A small desktop robot arm stands on a turning disc, and this part keeps the disc down on its drum while letting it turn. Measure z upward from the drum's shoulder, which is 76 mm across. Above it stands a neck 10 mm high with a right-hand round outside thread: mean radius 35.9 mm, pitch 3 mm, depth 1 mm. The disc is 70.6 mm across and 4 mm thick and runs on the neck's top. The arm dips through the middle within a radius of 31 mm, and its motor swings over the rim at z = 23 mm, or 28 mm with the arm upright for service.

The arm with its load weighs 1.65 N and tilts the disc with up to 0.156 N m. It must come off by hand for service. We need 50 a year for indoor use.

The disc needs a guide round its edge and a stop above it, and both can sit in one threaded ring. The tilting moment less the arm's own weight leaves (156 − 1.65 × 34) / 68 = 1.5 N on the stop, so printed PLA is enough.

The ring is 78 mm across and 17 mm high. It seats on the drum's shoulder, so tightening it can't clamp the disc. That leaves 0.4 mm of end play under a lip 2.6 mm thick, and 0.25 mm a side round the disc. The lip's opening has a radius of 32 mm: it overlaps the disc by 3.3 mm and clears the arm.

The inside thread has 0.25 mm of radial play, with a relief at each end; outside the inner one 2.2 mm of wall remains. I print it lip down, so the thread stands upright and comes out round. The lip's outer edge is bevelled to leave the bed at 45 degrees.

CAD program (CadQuery, mm):

```python
"""Base cap."""

import math
import cadquery as cq

LAYER = 0.2
DISC_PLAY, END_PLAY = 0.25, 0.4  # of a disc in its cap, a side and along the axis; these faces get a smear of silicone grease
EDGE_BREAK = 0.3
THREAD_DEPTH = 1  # round printed threads
THREAD_PLAY = 0.25
CUP_SHOULDER_Z = 24  # where the cap seats
CUP_TOP_Z = 34
CUP_THREAD_R, CAP_PITCH = 36, 3  # mean radius
BASE_CAP_R, BASE_CAP_TOP_Z, BASE_CAP_OPENING_R = 39, 41, 32
BASE_CAP_EDGES = (0.6, 1.2, 2)  # chamfers at the mouth and at the lip, and the blend from the lip's into the wall
TABLE_R = 35.3
TABLE_T = 4


def round_thread(mean_r, pitch, start, turns, inside=False):
    """A right-hand round thread along z, from start pitches on: an off-centre circle whose centre goes round once a pitch."""
    radius = mean_r + THREAD_PLAY / 2 * (1 if inside else -1)
    sections = []
    for k in range(8 * start, 8 * (start + turns) + 1):
        angle = math.radians(45 * k)
        center = cq.Vector(THREAD_DEPTH / 2 * math.cos(angle), THREAD_DEPTH / 2 * math.sin(angle), k * pitch / 8)
        sections.append(cq.Wire.makeCircle(radius, center, cq.Vector(0, 0, 1)))
    return cq.Workplane(obj=cq.Solid.makeLoft(sections))


def screw_cap(outer_r, length, opening_r, bore_r, bore_from, lip_from, thread_r, mouth_edge, top_edge, blend):
    """A ring that seats on z = 0, with a thread, a plain bore that guides a disc, and a lip that keeps the disc in. The lip's round edge meets the bed at 45 degrees"""
    turns = math.ceil(bore_from / CAP_PITCH) + 2
    above = cq.Workplane("XY").workplane(offset=bore_from - LAYER).circle(outer_r).extrude(length)
    thread = round_thread(thread_r, CAP_PITCH, -1, turns, inside=True).cut(above)
    relief, crest = thread_r + 0.8, thread_r - 0.6  # lead-in and run-out, and the bore before it is threaded
    return (
        cq.Workplane("XZ")
        .polyline([
            (relief, 0), (outer_r - mouth_edge, 0), (outer_r, mouth_edge), (outer_r, length - top_edge), (outer_r - top_edge, length), (opening_r + EDGE_BREAK, length),
            (opening_r, length - EDGE_BREAK), (opening_r, lip_from), (bore_r, lip_from), (bore_r, bore_from), (relief, bore_from), (relief, bore_from - 0.4),
            (crest, bore_from - 0.4 - relief + crest), (crest, relief - crest),
        ])
        .close()
        .revolve(360, (0, 0, 0), (0, 1, 0))
        .edges(cq.selectors.RadiusNthSelector(-1))
        .edges(">Z")
        .fillet(blend)
        .cut(thread)
    )


neck = CUP_TOP_Z - CUP_SHOULDER_Z

result = screw_cap(BASE_CAP_R, BASE_CAP_TOP_Z - CUP_SHOULDER_Z, BASE_CAP_OPENING_R, TABLE_R + DISC_PLAY, neck + LAYER, neck + TABLE_T + END_PLAY, CUP_THREAD_R, *BASE_CAP_EDGES)
```
